Each arm of a folding drone turns by hand about a vertical pivot between two decks. This part is the pivot.

From the lower deck's underside upward:
- lower deck: glass-epoxy board, 1.6 mm thick, with a 4.6 mm hole; the part goes in from below and stays in when the frame is opened;
- arm: 5 mm laminate with a 4.5 mm bore;
- upper deck: 1.5 mm thick with a 2.9 mm hole, held down by an M2.5 × 6 mm screw from above.

The screw must be tight without pinching the arm, yet a separate clamp nearby must still be able to close the decks onto it, so at most 0.1 mm of play is allowed. The deck faces carry the arm's bending; the pivot takes up to about 120 N sideways when an open arm is pushed, and wear from folding. 9,000 a year.

The upper deck needs something firm to sit on that is just taller than the arm. In its middle length the bush ends 6.65 mm above the board's underside, which is 1.6 + 5 + 0.05 mm. The screw pulls the deck onto that end, and at nominal thickness the arm keeps 0.05 mm of play.

One fixed length wouldn't hold that play. Even a board kept to ±0.07 mm would take it from 0.12 mm, which is too much, to a pinch of 0.02 mm, and 5 mm laminate varies more still. So the bush comes in 17 lengths from flange to top end, from 6.25 to 7.05 mm, 0.05 mm apart and each turned to ±0.01 mm. Each pivot gets the one nearest to the measured thickness of its board and arm plus 0.05 mm, which keeps the play between 0.015 and 0.085 mm. The lengths serve a board and arm that together measure 6.2 to 7 mm, and only those that a batch calls for are turned. In the program, BUSH_SIZE picks the length.

It is turned from 7075-T6 bar in one set-up, so journal, seat and thread share an axis. The journal is 4.4 mm across and runs in the 4.5 mm bore; hard anodising protects it from wear. The thread is plugged for that, since the coat would tighten it.

A knurled seat, 4.68 mm across and 1.4 mm long, bites into the 4.6 mm hole and holds the bush while the frame is open. A flange, 6 mm across and 1 mm thick, bears under the board and holds the bush against any force that lifts the upper deck off the lower one. The M2.5 thread runs right through, and a 0.3 mm chamfer at the top guides the arm on.

CAD program (CadQuery, mm):

```python
"""Pivot bush. Tapped through. Its flange bears under the lower deck at z = 0, and the upper deck is screwed down on its end."""

import cadquery as cq

LEG_H = 30
LOWER_T = 1.6  # over the mask where there is no copper: under nuts, bushes and arms
ARM_T = 5
END_PLAY = 0.05  # a pivot bush stands so far above its arm, so that the pivot screw doesn't clamp the fold
Z_ARM = LEG_H + LOWER_T
Z_UPPER = Z_ARM + ARM_T + END_PLAY
THREAD = 2.5
PIVOT_BORE = 4.5
BUSH_D = PIVOT_BORE - 0.1  # the journal; its coat takes up a quarter of the play
BUSH_SEAT_D = 4.68
BUSH_SEAT_L = 1.4
BUSH_FLANGE_D, BUSH_FLANGE_T, BUSH_LEAD = 6, 1, 0.3
BUSH_STEP = 0.05  # between the 17 lengths, each turned to +-0.01 from flange to top end
BUSH_SIZE = 0  # -8 to 8, in steps from the middle length: the nearest to the measured board and arm plus END_PLAY
BUSH_L = Z_UPPER - LEG_H + BUSH_SIZE * BUSH_STEP

journal, seat = BUSH_D / 2, BUSH_SEAT_D / 2
bush = (
    cq.Workplane("XZ")
    .polyline([
        (THREAD / 2, -BUSH_FLANGE_T),
        (BUSH_FLANGE_D / 2, -BUSH_FLANGE_T),
        (BUSH_FLANGE_D / 2, 0),
        (seat, 0),
        (seat, BUSH_SEAT_L),
        (journal, BUSH_SEAT_L + seat - journal),
        (journal, BUSH_L - BUSH_LEAD),
        (journal - BUSH_LEAD, BUSH_L),
        (THREAD / 2, BUSH_L),
    ])
    .close()
    .revolve(360, (0, 0, 0), (0, 1, 0))
)

result = bush
```
